This lid closes a small robot's gearbox and carries a belt idler on top. Datum: output shaft's axis; z above the floor, mm.

- Case below: joint at z 30.5; 1.8 screw pilots at (14.2,-8.9), (-36.3,-22.4), (-22.1,19.7).
- Output shaft: 3 mm, 160 rpm, greased; a collar ends at z 32, and a belt gear sits on it from z 36.2.
- Gears, 24.7 and 18.4 across, on 2 mm pins at (-9.6,-11.5) and (-24.4,-14.1); gear tops z 32, pin tops z 33.8.
- Motor: can 20.1, flats 15.1, length 25; nose 6.15, tail 10. Axis z 30.5, 110 degrees from x, face 12.5 from the second pin. Its pinion is 7.5 across at its heel, 9.3 from that pin. Two terminals rise from its upper flat, 22.5 behind the face.
- Idler gear at (0,15): bore 5.05, z 36.2 to 42.7, held by a 2.3x8 screw and washer. A rubber band pulls it with 0.6 N at z 41.
- Yearly need: 200,000.

Two bearings decide the material: the shaft and the idler both run on this piece, so it is moulded in acetal and greased. It parts on the motor's axis and opens straight.

The shaft's bearing is a 3.2 mm bore from z 32.2 to 36.1. That is 3.9 mm long, and its lower end stops the collar with 0.2 mm of play. Bosses over the two pins end at the same height and keep the gears down.

The idler's post is 4.8 mm thick, for 0.25 mm of play at its foot. It ends at z 42.9, so the washer clamps on the post and leaves the gear free by 0.2 mm. The band's 0.6 N hardly loads it: 0.6 x 4.9 / 10.6 = 0.3 MPa. What counts is the 1.5 mm of wall round the screw's pilot.

A window over the motor's flat lets the terminals through.

The part in CadQuery (millimetres):

```python
"""Gear cover. The output shaft's axis stands at (0, 52); z is the height above the floor."""

from math import acos, atan2, copysign, cos, degrees, dist, radians, sin
import cadquery as cq


def polar(centre, radius, angle):
    return (centre[0] + radius * cos(radians(angle)), centre[1] + radius * sin(radians(angle)))


WALL = 1.2
DRAFT, DEEP_DRAFT = 1.0, 0.6
PIN_D = 2.0
SHAFT_RUN_D = 3.2
PILOT_D = 1.8
CLEAR_D = 2.6
BOSS_D = 5.0
LEAD_IN = 0.3
TURRET_AT = (0, 52)
MOTOR_D = 20.1
MOTOR_FLATS = 15.1
MOTOR_L = 25
MOTOR_NOSE, MOTOR_TAIL = (6.15, 1.6), (10, 2.3)  # diameter and length
MOTOR_PLAY = 0.1  # a side round the can in the gear case, and across the seats of its nose and tail
TERMINAL_X = 2.5
TERMINAL_Z = -22.5
MODULE = 0.5
PINION = 12
WHEEL = 48
BELT_MODULE = 0.75
BELT_TEETH = 20
CENTRES = MODULE * (PINION + WHEEL) / 2
REDUCTION_ANGLE, CROWN_ANGLE, MOTOR_ANGLE = 230, 190, 110
REDUCTION_AT = polar(TURRET_AT, CENTRES, REDUCTION_ANGLE)
CROWN_AT = polar(REDUCTION_AT, CENTRES, CROWN_ANGLE)
IDLER_AT = polar(TURRET_AT, BELT_MODULE * BELT_TEETH, 90)
MOTOR_OFFSET = 12.5  # from the crown gear's axis to the motor's face
CROWN_ROOM_R = 10.8  # the case's wall round the crown gear clears the pinion's heel with the motor's end float
CASE_SPLIT = 30.5
COVER_Z = 35.8
GEAR_TOP = 32
GEAR_PIN_Z, GEAR_PIN_L = 23.8, 10
COVER_SCREWS = [polar(TURRET_AT, 16.8, -32), polar(CROWN_AT, CROWN_ROOM_R + WALL + BOSS_D / 2, 215), polar(polar(CROWN_AT, 31, MOTOR_ANGLE), 13.7, MOTOR_ANGLE - 90)]
LUG_ANGLES = [148, 35, MOTOR_ANGLE + 90]  # from each screw to the case's wall
BELT_GEAR_Z = 36.2
BELT_Z = 41
PULLEY_TOP = 42.7
IDLER_POST_D = 4.8


def discs(points, diameter, z0, z1, draft=0):
    """Round posts drawn out from z0 to z1."""
    plan = cq.Workplane("XY", origin=(0, 0, z0)).pushPoints(points).circle(diameter / 2)
    return plan.extrude(z1 - z0, taper=draft) if draft else plan.extrude(z1 - z0)


def wrap(circles):
    """The line that a band takes round circles (centre, radius), listed anticlockwise."""
    pairs = list(zip(circles, circles[1:] + circles[:1]))
    normals = [degrees(atan2(b[1] - a[1], b[0] - a[0]) - acos((r - s) / dist(a, b))) for (a, r), (b, s) in pairs]
    first, radius = circles[0]
    band = cq.Workplane("XY", origin=(0, 0, CASE_SPLIT)).moveTo(*polar(first, radius, normals[-1]))
    for k, ((a, r), arrive, leave) in enumerate(zip(circles, normals[-1:] + normals, normals)):
        if k:
            band = band.lineTo(*polar(a, r, arrive))
        band = band.threePointArc(polar(a, r, arrive + (leave - arrive) % 360 / 2), polar(a, r, leave))
    return band.close()


def bore(points, diameter, z0, z1):
    """Round holes from z0 to z1, with a lead-in at z0."""
    r, lead = diameter / 2, copysign(LEAD_IN, z1 - z0)
    tool = (
        cq.Workplane("XZ")
        .polyline([(0, z0), (r + LEAD_IN, z0), (r, z0 + lead), (r, z1), (0, z1)])
        .close()
        .revolve(360, (0, 0, 0), (0, 1, 0))
    )
    holes = cq.Workplane("XY")
    for x, y in points:
        holes = holes.add(tool.translate((x, y, 0)))
    return holes.combine()


MOTOR_DIR = (*polar((0, 0), 1, MOTOR_ANGLE), 0)
MOTOR_PLANE = cq.Plane(origin=(*CROWN_AT, CASE_SPLIT), xDir=MOTOR_DIR, normal=(0, 0, 1))  # x runs from the crown gear along the motor


def case_plan(grow=0):
    wheel = MODULE * WHEEL / 2 + 1.2
    return wrap([(REDUCTION_AT, wheel + grow), (TURRET_AT, wheel + grow), (IDLER_AT, 3.5 + grow), (CROWN_AT, CROWN_ROOM_R + grow)])


def cradle_plan(grow=0):
    plan = (
        cq.Workplane(MOTOR_PLANE)
        .moveTo(MOTOR_OFFSET + MOTOR_L / 2, 0)
        .rect(MOTOR_L + 2 * 0.15, MOTOR_D + 2 * MOTOR_PLAY)
    )
    return plan.offset2D(grow) if grow else plan


def motor_seat(diameter, x0, x1):
    """A round seat on the motor's axis."""
    start = (*polar(CROWN_AT, x0, MOTOR_ANGLE), CASE_SPLIT)
    plane = cq.Plane(origin=start, xDir=(0, 0, 1), normal=MOTOR_DIR)
    return cq.Workplane(plane).circle((diameter + MOTOR_PLAY) / 2).extrude(x1 - x0)


def make_gear_cover():
    seat = GEAR_TOP + 0.2
    height = COVER_Z - CASE_SPLIT
    flat = MOTOR_FLATS / 2 + MOTOR_PLAY

    # The outside, with lugs from the wall out to the screws
    cover = case_plan(WALL).extrude(height, taper=DRAFT)
    cover = cover.union(cradle_plan(WALL).extrude(flat + WALL, taper=DRAFT))
    for place, angle in zip(COVER_SCREWS, LUG_ANGLES):
        lug = (
            cq.Workplane("XY", origin=(0, 0, CASE_SPLIT))
            .pushPoints([polar(place, 3, angle)])
            .slot2D(6 + BOSS_D, BOSS_D, angle)
            .extrude(WALL)
        )
        cover = cover.union(lug)

    # The room for the gears stops at the cradle's wall
    room = case_plan().extrude(height - WALL, taper=DRAFT)
    room = room.cut(cradle_plan(WALL).extrude(height - WALL, taper=-DRAFT))
    cover = cover.cut(room)
    cover = cover.cut(cradle_plan().extrude(flat, taper=DRAFT))
    cover = cover.cut(motor_seat(MOTOR_NOSE[0], MOTOR_OFFSET - 3.5, MOTOR_OFFSET + 1))
    cover = cover.cut(motor_seat(MOTOR_TAIL[0], MOTOR_OFFSET + MOTOR_L - 1, MOTOR_OFFSET + MOTOR_L + 3))

    # Screw holes and the terminals' window
    cover = cover.cut(discs(COVER_SCREWS, CLEAR_D, CASE_SPLIT, CASE_SPLIT + WALL))
    window = (
        cq.Workplane(MOTOR_PLANE)
        .workplane(offset=MOTOR_FLATS / 2)
        .moveTo(MOTOR_OFFSET - TERMINAL_Z, 0)
        .rect(4, 2 * TERMINAL_X + 3)
        .extrude(BELT_Z - CASE_SPLIT - MOTOR_FLATS / 2)
    )
    cover = cover.cut(window)

    # Bosses and the idler's post
    cover = cover.union(discs([REDUCTION_AT, CROWN_AT], 4.4, COVER_Z - WALL, seat))
    cover = cover.union(discs([TURRET_AT], SHAFT_RUN_D + 2 * WALL, COVER_Z - WALL, seat))
    cover = cover.union(discs([TURRET_AT, IDLER_AT], IDLER_POST_D + 2.4, COVER_Z, BELT_GEAR_Z - 0.1))
    cover = cover.union(discs([IDLER_AT], IDLER_POST_D, BELT_GEAR_Z - 0.1, PULLEY_TOP + 0.2, DEEP_DRAFT))

    cover = cover.cut(bore([IDLER_AT], PILOT_D, PULLEY_TOP + 0.2, COVER_Z - WALL))
    cover = cover.cut(bore([TURRET_AT], SHAFT_RUN_D, seat, BELT_GEAR_Z))
    cover = cover.cut(bore([REDUCTION_AT, CROWN_AT], PIN_D + 0.05, seat, GEAR_PIN_Z + GEAR_PIN_L + 0.2))
    return cover


result = make_gear_cover()
```
